A small slider shares one motor's pull between two fingers of a robot hand. It runs 18.9 mm along an aluminium rail 1.6 mm thick with a slot 3.1 mm wide and 27.9 mm long, and needs 0.5 mm to spare at each end. Along one edge of the rail, 4.8 mm from the centre line, a rib stands 1.8 mm above it. In line with the rib's face stands a tab of the rail's frame, taller than the pulley; its front is 1.1 mm behind the pulley's axis when the slider is at the rear end of its run. The slider carries a pulley with a 3 mm bore, 10 mm across the rim and 2.2 mm wide, whose middle lies 4.7 mm above the rail. The pulley's pin passes down through the slot and is clipped below. The finger cable, 0.6 mm thick, leaves the pulley forwards on both sides. The drive's tendon pulls backwards with up to 100 N, at the same height and on the centre line, and ends in a barrel crimp 2 mm across and 2 mm long. There is a little grease and no water. Build 20 a year.

Phosphor bronze runs well on aluminium with little grease, and the block is small enough to mill from bar. The base is 9 mm wide and 12.2 mm long. A keel 2.95 mm wide drops into the slot behind the pin, and keel and pin together guide over 8 mm. This uses up the slot exactly: 27.9 - 18.9 - 1.0.

The pulley needs the frame's tab set back. Its rim reaches 5 mm from the centre line and the tab stands at 4.8 mm, so the rim bites 0.08 mm into the tab's front corner at the rear end of the run, and 0.17 mm at the end of the 0.5 mm to spare. The slider can't avoid this, as the slot keeps the pin on the centre line. So the frame's designer is asked to mill the tab's face back 0.5 mm from the rib's top upwards, where a cutter reaches it from above. The face then stands at 5.3 mm and clears the rim by 0.3 mm. Until the frame has this, the slider stops 0.3 mm short of the rear end of its run.

Behind the pulley a lug holds the barrel crimp in a 2.1 mm seat at the cable's own height, so the pull does not tip the slider. A 1 mm slit lets the crimped tendon in from above, and 1.25 mm of metal stands behind the seat. The crimp bears on about 2.5 mm² around the slit, or 40 MPa at 100 N.

The lug's front is hollowed to a 5.3 mm radius, 0.3 mm from the pulley's rim. A 0.6 mm cable that goes slack can't climb out there.

CAD program (FreeCAD, mm):

```python
"""Balance slider. x points up and z forwards; the origin is on the pin's axis, 0.2 mm above the rail."""

import FreeCAD as App
import Part
from FreeCAD import Vector

PX = Vector(1, 0, 0)
NX = Vector(-1, 0, 0)
PLAY = 0.04
PIN_D = 3
TENDON_HOLE = 1
NIPPLE_L = 2
NIPPLE_SEAT = 2.1
OUTER_R = 4.5
PULLEY_RIM = 0.5
KEEPER_GAP = 0.3
KEEPER_R = OUTER_R + PULLEY_RIM + KEEPER_GAP  # a wall half a rope's width from the rim keeps a slack tendon in its groove
RAIL_X = (-1.8, -0.2)
RAIL_SLOT = 3.1
SLIDER_W, SLIDER_TOP, SLIDER_Z, LUG_Z, LUG_TOP, LUG_SEAT_Z, KEEL_Z = 9, 3.3, (-9.2, 3), -3.5, 6, -6.9, (-6.5, -2.4)
ALL = (-300, 300)


def about(width, middle=0):
    return middle - width / 2, middle + width / 2


def block(x, y, z):
    return Part.makeBox(x[1] - x[0], y[1] - y[0], z[1] - z[0], Vector(x[0], y[0], z[0]))


def rod(d, start, way, length):
    return Part.makeCylinder(d / 2, length, Vector(*start), way)


def keel():
    x, r = RAIL_X[0], (RAIL_SLOT - 0.15) / 2
    low, high = KEEL_Z[0] + r, KEEL_Z[1] - r
    outline = Part.Wire([
        Part.LineSegment(Vector(x, r, low), Vector(x, r, high)).toShape(),
        Part.Arc(Vector(x, r, high), Vector(x, 0, KEEL_Z[1]), Vector(x, -r, high)).toShape(),
        Part.LineSegment(Vector(x, -r, high), Vector(x, -r, low)).toShape(),
        Part.Arc(Vector(x, -r, low), Vector(x, 0, KEEL_Z[0]), Vector(x, r, low)).toShape(),
    ])
    return Part.Face(outline).extrude(PX * SLIDER_TOP)


SLIDER_HOLES = [rod(PIN_D, (SLIDER_TOP, 0, 0), NX, SLIDER_TOP - RAIL_X[1]),
                rod(NIPPLE_SEAT, (LUG_TOP, 0, LUG_SEAT_Z), NX, LUG_TOP - OUTER_R + NIPPLE_L / 2)]

part = block((RAIL_X[1] + PLAY, SLIDER_TOP), about(SLIDER_W), SLIDER_Z)
part = part.fuse(block((SLIDER_TOP, LUG_TOP), about(SLIDER_W), (SLIDER_Z[0], LUG_Z))).removeSplitter()
part = part.cut(rod(2 * KEEPER_R, (SLIDER_TOP, 0, 0), PX, LUG_TOP))  # keeper of the pulley
part = part.fuse(keel()).removeSplitter()
part = part.cut(block((OUTER_R - TENDON_HOLE / 2, LUG_TOP), about(TENDON_HOLE), ALL))  # lets the crimped tendon in from above
for hole in SLIDER_HOLES:
    part = part.cut(hole)

result = part.removeSplitter()
Part.show(result)
```
